Design a five-inch-class propeller for a quadcopter that also starts from water. It turns anticlockwise, seen from above, and lifts upward.

- Stud: 5 mm in diameter. The hub is clamped between a 12 mm seat on the motor above and an M5 nut with an 11.8 mm flange below; 7 mm is left for it.
- Beyond the seat the motor's face stands 1 mm higher, out to 28.4 mm in diameter.
- The next propeller's axis is 160.5 mm away.
- Thrust: 17 N in bursts, at about 33,000 rpm. Highest speed: 36,000 rpm.
- The aircraft must reach 150 km/h.
- No edge thinner than 0.6 mm, which is the maker's limit.
- Pilots break propellers often, so a replacement must be cheap.
- 2,000 a year, plus spares.

Cheap replacements with twisted blades call for moulding, and polycarbonate bends in a knock where a brittle plastic would snap. With 130 mm of diameter, 30.5 mm remains between neighbouring tips.

150 km/h is 42 m/s. At 600 turns a second that needs 70 mm of pitch without slip, so the three blades have about 90 mm from a radius of 40 mm outward, and less toward the hub.

Spin sets the root. A blade weighs about 0.91 g, centred at 30 mm, and pulls with 0.00091 × 0.030 × 3,770² = 388 N. The weakest section, at a radius of 11 mm, has about 15.9 mm² and carries 24 MPa. Thrust adds bending, so a spin test is needed. The blade thickens from 1.2 mm at the tip to 2 mm there and more toward the hub, which it meets in a 0.5 mm blend. Its edges are 0.7 mm high, measured along the stud. The blade is tilted, so with a height of 0.6 mm the trailing edge would be only about 0.54 mm across, 0.06 mm under the maker's limit. At 0.7 mm it is about 0.63 mm across.

Three curved pockets, 5.4 mm deep, core the 13 mm hub to walls of about 1.2 mm, which limits sink. Between them, behind each blade, about 3.7 mm stays solid to carry its pull; sink or voids can still form there, so cut open a first moulding. The bore is 5.1 mm.

The model, in CadQuery:

```python
"""Propeller CCW."""

import math

import cadquery as cq

HUB_H = 7
STUD_D = 5
HUB_D, HUB_DRAFT = 13, 0.07
HUB_BORE = STUD_D + 0.1
HUB_POCKET = (4.5, 1.5, 50, 5.4)  # radius of its middle, width, arc, depth
BLADES = 3
BLADE_ROOT, ROOT_BLEND = (4, 4, -4.6, 3.6, 3), 0.5  # each blade thickens toward the hub, and blends into it
BLADE = [BLADE_ROOT, (11, 5.1, -5, 5.4, 2), (20, 6.5, -6.5, 6, 1.8), (30, 5.4, -7.3, 5.6, 1.6), (40, 3.8, -7.4, 4, 1.4),
         (50, 2.6, -6.3, 2.6, 1.3), (58, 1.9, -4.4, 1.6, 1.25), (62.5, 1.6, -2.9, 1.05, 1.2), (65, 1, -1.4, 0.55, 1.2)]
BLADE_EDGE = 0.7  # height of the edges along z; the blade's tilt leaves at least 0.6 across, the maker's limit
CAMBER = 0.03


def camber_line(row, hand, s):
    """The middle of the blade at s, from 0 at the leading to 1 at the trailing edge."""
    r, lead, trail, rise, _ = row
    return cq.Vector(r, hand * (lead + (trail - lead) * s), HUB_H / 2 + rise * (0.5 - s) + 4 * CAMBER * (lead - trail) * s * (1 - s))


def blade_section(row, hand):
    stations = (0, 0.1, 0.3, 0.55, 0.8, 1)
    fullness = (0, 0.68, 1, 0.86, 0.46, 0)
    sides = [[camber_line(row, hand, s) + cq.Vector(0, 0, way * (BLADE_EDGE + (row[4] - BLADE_EDGE) * f) / 2) for s, f in zip(stations, fullness)] for way in (1, -1)]
    back, face = (cq.Edge.makeSpline(points, parameters=list(stations)) for points in sides)
    return cq.Wire.assembleEdges([back, cq.Edge.makeLine(sides[0][-1], sides[1][-1]), face, cq.Edge.makeLine(sides[1][0], sides[0][0])])


def polar(r, angle):
    return r * math.cos(math.radians(angle)), r * math.sin(math.radians(angle))


hand = 1

blade = cq.Workplane(obj=cq.Solid.makeLoft([blade_section(row, hand) for row in BLADE]))

# the hub's seam lies between two blades
propeller = cq.Workplane(obj=cq.Solid.makeCone(HUB_D / 2, HUB_D / 2 - HUB_DRAFT, HUB_H)).rotate((0, 0, 0), (0, 0, 1), 60)
for i in range(BLADES):
    propeller = propeller.union(blade.rotate((0, 0, 0), (0, 0, 1), i * 360 / BLADES))

# the blade roots are the only edges near the hub that stay clear of its top and bottom
roots = cq.selectors.BoxSelector((-HUB_D, -HUB_D, 0.1), (HUB_D, HUB_D, HUB_H - 0.1), boundingbox=True)
propeller = propeller.edges(roots).fillet(ROOT_BLEND)
propeller = propeller.cut(cq.Workplane("XY").circle(HUB_BORE / 2).extrude(HUB_H))

radius, width, arc, depth = HUB_POCKET
inner, outer = radius - width / 2, radius + width / 2
pocket = (
    cq.Workplane("XY", origin=(0, 0, HUB_H))
    .moveTo(*polar(outer, -arc / 2))
    .threePointArc((outer, 0), polar(outer, arc / 2))
    .tangentArcPoint(polar(inner, arc / 2), relative=False)
    .threePointArc((inner, 0), polar(inner, -arc / 2))
    .tangentArcPoint(polar(outer, -arc / 2), relative=False)
    .close()
    .extrude(-depth, taper=1)
)
for i in range(BLADES):
    propeller = propeller.cut(pocket.rotate((0, 0, 0), (0, 0, 1), (i + 0.5) * 360 / BLADES))

result = propeller
```
